Four of these hang in a centrifuge rotor, hold its bottles or tubes, and swing level at 4,750 rpm. Sizes are from the swing axis and the middle between the pins, with the part upright.
- Two facing pin heads, 24.9 mm across, reach from fork faces at 66.5 mm in to 55.5 mm. Their last 2.5 mm is rounded.
- The part drops on from above and lifts off by hand, without a catch.
- Contents: 1 kg, standing 79.6 mm below the axis. They widen from 102.8 to 104.8 mm across over 107 mm of height, have a 23 mm lower corner, and need backing at speed.
- With 0.7 kg allowed for the part: 1.7 x 0.147 x 497² = 62 kN, or 31 kN a pin, 25,000 times.
- Stay within 110 mm of the axis.
- Autoclave at 121 °C, 70% ethanol.
- 8,000 a year, matched by mass.

The bucket's own mass adds to the load on the pins, so it has to be light. In stainless it would weigh 1.25 kg more and add 1.25 x 0.147 x 497² = 45 kN. I use 7075-T6, forged to a cup because solid bar would go mostly to chips, then turned, milled and anodised.

Each pin sits in a pocket that opens downwards. Its 25 mm groove runs straight for 12 mm below the axis, then flares to find the pin. The roof bears on 8 mm of the head: 31,000 / (8 x 25) = 155 MPa, under a third of yield. Local peaks there may reach 340 MPa, an estimate to be tested, so spin tests must set a retirement date.

The wall thins to 2.5 mm. Even the full 62 kN on its 836 mm² gives only 74 MPa. The floor is 6.2 mm thick, and the 23 mm inside corner cuts its flat span from 103 to 57 mm. The bore tapers with the contents, to back them at speed and still let them out. The collar keeps its full width only at the pins, which saves mass.

CAD program (build123d, mm):

```python
"""Bucket."""

from math import cos, radians, sin, tan
from build123d import *

SWUNG_R = 207.8
PIVOT_R = 122
HEAD_L = 11
POCKET_D = 25
BOTTOM_Z = PIVOT_R - SWUNG_R
FLOOR_T, FLOOR_CORNER = 6.2, 23  # the wide corner shortens the flat floor's span
FLOOR_Z = BOTTOM_Z + FLOOR_T
BODY_R, COLLAR_R, RIM_R, MOUTH_R, LEDGE_R = 54.5, 66.5, 60.5, 58, 54
BORE_R, BORE_TOP_R = 51.5, 52.5  # tapered like the contents, which it backs at speed
RIM_Z, LEDGE_Z, COLLAR_TOP, COLLAR_FOOT, FLARE_Z = 36.5, 27.5, 17, 3, -21
FLAT_Y, POCKET_Y, POCKET_CORNER, POCKET_FLARE, POCKET_KNEE, POCKET_END = 66, 55.2, 2.3, 30, -12, -34
TRIM_R, TRIM_ANGLE, TRIM_RUNOUT = 61.2, 48, 40
LATCH_R, LATCH_ANGLE, LATCH_RUN, LATCH_Z, LATCH_CORNER = 55.5, 27, 36, (-5.5, 16.5), 4
BUCKET_OUTSIDE = [(0, BOTTOM_Z), (BODY_R, BOTTOM_Z, 22), (BODY_R, FLARE_Z, 25), (COLLAR_R, COLLAR_FOOT), (COLLAR_R, COLLAR_TOP),
                  (RIM_R, RIM_Z, 0.8)]
BUCKET_INSIDE = [(MOUTH_R, RIM_Z, 0.6), (MOUTH_R, LEDGE_Z, 1), (LEDGE_R, LEDGE_Z), (LEDGE_R, LEDGE_Z - 2, 0.9),
                 (BORE_TOP_R, LEDGE_Z - 2, 0.5), (BORE_R, FLOOR_Z, FLOOR_CORNER), (0, FLOOR_Z)]


def polar(radius, angle):
    return radius * cos(radians(angle)), radius * sin(radians(angle))


def lean(height, angle):
    return height * tan(radians(angle))


def outline(corners):
    """The face inside an outline, with its corners rounded."""
    with BuildSketch() as face:
        with BuildLine():
            Polyline([c[:2] for c in corners], close=True)
        make_face()
        for x, y, radius in (c for c in corners if len(c) == 3):
            fillet(face.vertices().sort_by_distance((x, y, 0))[0], radius)
    return face.sketch


arch, low, high = POCKET_D / 2, *LATCH_Z
mouth = arch + lean(POCKET_KNEE - POCKET_END, POCKET_FLARE)
with BuildPart() as bucket:
    with BuildSketch(Plane.XZ):
        add(outline(BUCKET_OUTSIDE + BUCKET_INSIDE))
    revolve(axis=Axis.Z)
    for a in (0, 180):
        # the collar keeps its full thickness only at the pins
        with BuildSketch():
            with BuildLine(mode=Mode.PRIVATE):
                trim = CenterArc((0, 0), TRIM_R + TRIM_RUNOUT, a - TRIM_ANGLE, 2 * TRIM_ANGLE)
            SlotArc(trim, 2 * TRIM_RUNOUT)
        extrude(amount=RIM_Z, both=True, mode=Mode.SUBTRACT)
        # recess for the fingers and for a cover's latch
        with BuildSketch(Plane.XY.offset(low).rotated((0, 0, a)), mode=Mode.PRIVATE) as plan:
            peak = LATCH_R / cos(radians(LATCH_ANGLE))
            dx, dy = polar(lean(LATCH_R, LATCH_ANGLE) + LATCH_RUN, 90 + LATCH_ANGLE)
            add(outline([(peak + dx, -dy), (peak, 0, LATCH_R), (peak + dx, dy), (80, dy + 20), (80, -dy - 20)]))
        with BuildPart(mode=Mode.SUBTRACT) as recess:
            extrude(plan.sketch, high - low)
            fillet(recess.edges().filter_by(Plane.XY), LATCH_CORNER)
        # flat and pin pocket: a straight groove keeps the pin, and a flared mouth finds it
        side = Plane.XZ.rotated((0, 0, a))
        split(bisect_by=side.offset(FLAT_Y), keep=Keep.BOTTOM)
        with BuildPart(mode=Mode.SUBTRACT) as pocket:
            with BuildSketch(side.offset(POCKET_Y)):
                with BuildLine():
                    ThreePointArc((arch, 0), (0, arch), (-arch, 0))
                    Polyline((-arch, 0), (-arch, POCKET_KNEE), (-mouth, POCKET_END), (mouth, POCKET_END), (arch, POCKET_KNEE), (arch, 0))
                make_face()
            extrude(amount=HEAD_L)
            fillet(pocket.edges().group_by(Axis((0, 0, 0), side.z_dir))[0], POCKET_CORNER)

result = bucket.part
```
